This is the floor of a film carriage on a lift. Its underside is 40 mm above the ground at its lowest working height. Positions are x back from the carriage's front and y to the right of the mast's centre, in mm.

A welded sheet frame and the rollers stand within x 1.5 to 198.5, y -112.5 to 254.5. Two roller bearing cups, 42 mm with three M5 screws on a 54 mm circle, enter from below at (127, -26) and (127, 78). Pivot bushes of 16 mm go at (185, 215) and (40, 168), and an M5 idler screw at (120, 236). A 20 kg film roll stands on an M10 screw at (116, -262).

A foot guard hangs on 10 mm pins at (22, -88), (22, 116), (175, -137) and (85, 205). Its switches, with 6 mm plungers and M4 screws 15 mm either side in x, are at (68, -126) and (68, 108). 300 a year.

Everything that must stay parallel starts from this floor, so I make it one flat plate and cut its locating holes in one laser setting; the threads are drilled and tapped afterwards. It is 6.35 mm S235, which welds to the frame and is thick enough for M5 and M4 threads.

The main field covers the frame and the rollers. The roll stands outside it, on an arm 144 mm wide with a round end of 72 mm radius. The arm is weakest at the row of switch holes, where 125 mm of width remains. There the roll bends it by 196 N x 136 mm = 27 N m, or 32 MPa.

The cup holes are 42.3 mm, so the cups locate with little play. The guard's pins and the switch plungers get 11 mm holes, because the guard must tilt without jamming. The M10 screw has an 11 mm hole.

The model, in FreeCAD:

```python
"""Carriage base."""

import math
import FreeCAD as App
import Part
from FreeCAD import Vector

T1 = 1.52
T6 = 6.35
CLEAR = {3: 3.4, 4: 4.5, 5: 5.5, 6: 6.6, 8: 9, 10: 11}


def sin(degrees):
    return math.sin(math.radians(degrees))


def cos(degrees):
    return math.cos(math.radians(degrees))


def polar(radius, angle, centre=(0, 0)):
    return centre[0] + radius * cos(angle), centre[1] + radius * sin(angle)


def both(half, centre=0):
    return centre - half, centre + half


CARRIAGE_DEPTH = 200
CARRIAGE_Y = (-114, 256)
REEL_AT = (116, -262)
REEL_PAD_R = 72
SLOW_AT, CENTRES = (127, -26), 104
FAST_AT = polar(CENTRES, 90, SLOW_AT)
CUP_D = 42
CUP_SCREWS = [polar(27, a) for a in (0, 120, 240)]
BUSH_D = 16
GATE_AT = (185, 215)
EXIT_IDLER = (120, 236)  # the idler's M5 screw
DANCER_AT = (40, 168)
TRIP_PIN_D = 10
TRIP_PINS = [(22, -88), (22, 116), (175, -137), (85, 205)]
TRIP_SWITCHES = [(68, -126), (68, 108)]
TRIP_SCREW = 15


def holes(d, *points):
    """Cylinders to cut round holes through the plate."""
    return [Part.makeCylinder(d / 2, T6, Vector(x, y, 0)) for x, y in points]


CARRIAGE_IN = (T1, CARRIAGE_DEPTH - T1), (CARRIAGE_Y[0] + T1, CARRIAGE_Y[1] - T1)
CUP_POINTS = [(x + u, y + v) for x, y in (SLOW_AT, FAST_AT) for u, v in CUP_SCREWS]


def roller_holes():
    return (
        holes(CUP_D + 0.3, SLOW_AT, FAST_AT)
        + holes(5, *CUP_POINTS)
        + holes(BUSH_D, GATE_AT, DANCER_AT)
    )


def carriage_outline():
    (x0, x1), (y0, y1) = CARRIAGE_IN
    left, right = both(REEL_PAD_R, REEL_AT[0])
    reel_y = REEL_AT[1]
    sides = Part.makePolygon([
        Vector(right, reel_y, 0),
        Vector(right, y0, 0),
        Vector(x1, y0, 0),
        Vector(x1, y1, 0),
        Vector(x0, y1, 0),
        Vector(x0, y0, 0),
        Vector(left, y0, 0),
        Vector(left, reel_y, 0),
    ])
    reel_end = Part.Arc(
        Vector(left, reel_y, 0),
        Vector(REEL_AT[0], reel_y - REEL_PAD_R, 0),
        Vector(right, reel_y, 0),
    )
    return Part.Wire(sides.Edges + [reel_end.toShape()])


base = Part.Face(carriage_outline()).extrude(Vector(0, 0, T6))
base = base.cut(
    roller_holes()
    + holes(CLEAR[10], REEL_AT)
    + holes(CLEAR[5], EXIT_IDLER)
    + holes(TRIP_PIN_D + 1, *TRIP_PINS, *TRIP_SWITCHES)
    + holes(4, *[(u, y) for x, y in TRIP_SWITCHES for u in both(TRIP_SCREW, x)])
)

result = base
Part.show(result)
```
